A prosthetic knee ends above and below in a four-sided male pyramid, which a receiver grips with four M8 set screws. Taking the pyramid's base as zero, it stands 10 mm high, measures 16.2 mm across its free end, and its flanks lean inward toward the base at 15 degrees. It sits in an aluminium pocket 18.5 mm square, with 4 mm corners and 4.5 mm deep, whose 3.6 mm floor has an 8.4 mm central hole reached from within; around it the receiver slides on a sphere of 25 mm radius centred 23.5 mm below zero, which nothing but the pyramid may break. At toe-off about 48 N m of bending reach it, while the receiver's rim takes the rest on the sphere; it meets rain and sweat, and 3,000 are needed a year.

Set screws bite into the flanks at every alignment, so I want a hard stainless steel: 420, turned, milled, hardened and polished.

The neck is the weak place. A 2.5 mm root radius leaves it 12.7 mm across at its narrowest, 3.2 mm above the base. Less the M8 thread, that section has about 309 mm³, so 48 N m gives 155 MPa.

The square foot stops the pyramid turning. At 18.42 mm it leaves 0.04 mm a side for retaining compound. An M8 bolt through the pocket's floor draws it home. The thread is 10.3 mm deep, and the drill's point stops about 1 mm under the top face.

The foot's corners reach 11.4 mm from the centre and would break the receiver's sphere. I cone them down by 1.3 mm, which keeps them just under it. The same foot holds the work while the flanks are milled.

The model, in build123d:

```python
"""Pyramid."""

import math
from build123d import *

PYRAMID_H = 10
PYRAMID_AF, PYRAMID_FLANK, PYRAMID_ROOT = 16.2, 15, 2.5
KEY_AF, KEY_CORNER, KEY_DEPTH, KEY_PLAY, KEY_EDGE = 18.5, 4, 4.5, 0.04, 0.5
DRAW_BOLT, DRAW_HOLE = (8, 12), (10.3, 12.2)  # tapped and drilled depth
KEY_R, SHOULDER_R = 11.5, 8.5
PYRAMID = [(0, -KEY_DEPTH), (KEY_R, -KEY_DEPTH), (KEY_R, -1.3), (SHOULDER_R, 0, 0.5), (SHOULDER_R, 1.5), (10.3, PYRAMID_H, 2.2), (0, PYRAMID_H)]


def outline(corners, plane=Plane.XZ):
    """A sketch through these corners; a third number rounds its corner."""
    spots, ends = [Vector(*c[:2]) for c in corners], []
    with BuildSketch() as sketch:
        with BuildLine():
            for k, (corner, p) in enumerate(zip(corners, spots)):
                a, b = (spots[k - 1] - p).normalized(), (spots[(k + 1) % len(spots)] - p).normalized()
                half = math.radians(a.get_angle(b)) / 2
                run = corner[2] / math.tan(half) if len(corner) > 2 else 0
                ends.append((p + a * run, p + b * run))
                if run:
                    ThreePointArc(ends[-1][0], p + (a + b).normalized() * corner[2] * (1 / math.sin(half) - 1), ends[-1][1])
            for (_, start), (end, _) in zip(ends, ends[1:] + ends[:1]):
                if (end - start).length > 1e-6:
                    Line(start, end)
        make_face()
    return plane * sketch.sketch


UP, DOWN = (Align.CENTER, Align.CENTER, Align.MIN), (Align.CENTER, Align.CENTER, Align.MAX)


def make_turned(section):
    with BuildPart() as piece:
        revolve(outline(section), Axis.Z)
    return piece.part


def make_bit(d, depth, angle=140):
    """The hole that a drill leaves, down from z = 0."""
    return make_turned([(0, 0), (d / 2, 0), (d / 2, -depth), (0, -depth - (d / 2 / math.tan(math.radians(angle / 2)) if angle < 180 else 0))])


def make_tapped(d, pitch, thread, depth, angle=140):
    """A blind tapped hole, down from z = 0."""
    with BuildPart() as hole:
        add(make_bit(round((d - pitch) * 20 + 0.01) / 20, depth, angle))
        Cylinder(d / 2, thread, align=DOWN)
    return hole.part


def flank_sketch():
    """What the cutter takes from one side of a pyramid."""
    slope = math.tan(math.radians(PYRAMID_FLANK))
    return [(PYRAMID_AF / 2 + slope, PYRAMID_H + 1), (PYRAMID_AF / 2 - slope * (PYRAMID_H - 0.7), 0.7, PYRAMID_ROOT), (14, 0.7), (14, PYRAMID_H + 1)]


def key_sketch(play=0.0):
    """A pyramid's foot from above, with so much play in its pocket."""
    with BuildSketch() as key:
        RectangleRounded(KEY_AF - 2 * play, KEY_AF - 2 * play, KEY_CORNER - play)
    return key.sketch


with BuildPart() as pyramid:
    revolve(outline(PYRAMID), Axis.Z)
    with BuildPart(mode=Mode.INTERSECT):
        extrude(Pos(0, 0, -KEY_DEPTH) * key_sketch(KEY_PLAY), KEY_DEPTH)
        Cylinder(KEY_R, PYRAMID_H, align=UP)
    chamfer(pyramid.edges().group_by(Axis.Z)[0], KEY_EDGE)
    for turn in range(0, 360, 90):
        extrude(Rot(0, 0, turn) * outline(flank_sketch()), 12, both=True, mode=Mode.SUBTRACT)
    with Locations(Pos(0, 0, -KEY_DEPTH) * Rot(180, 0, 0)):
        add(make_tapped(DRAW_BOLT[0], 1.25, *DRAW_HOLE), mode=Mode.SUBTRACT)

result = pyramid.part
```
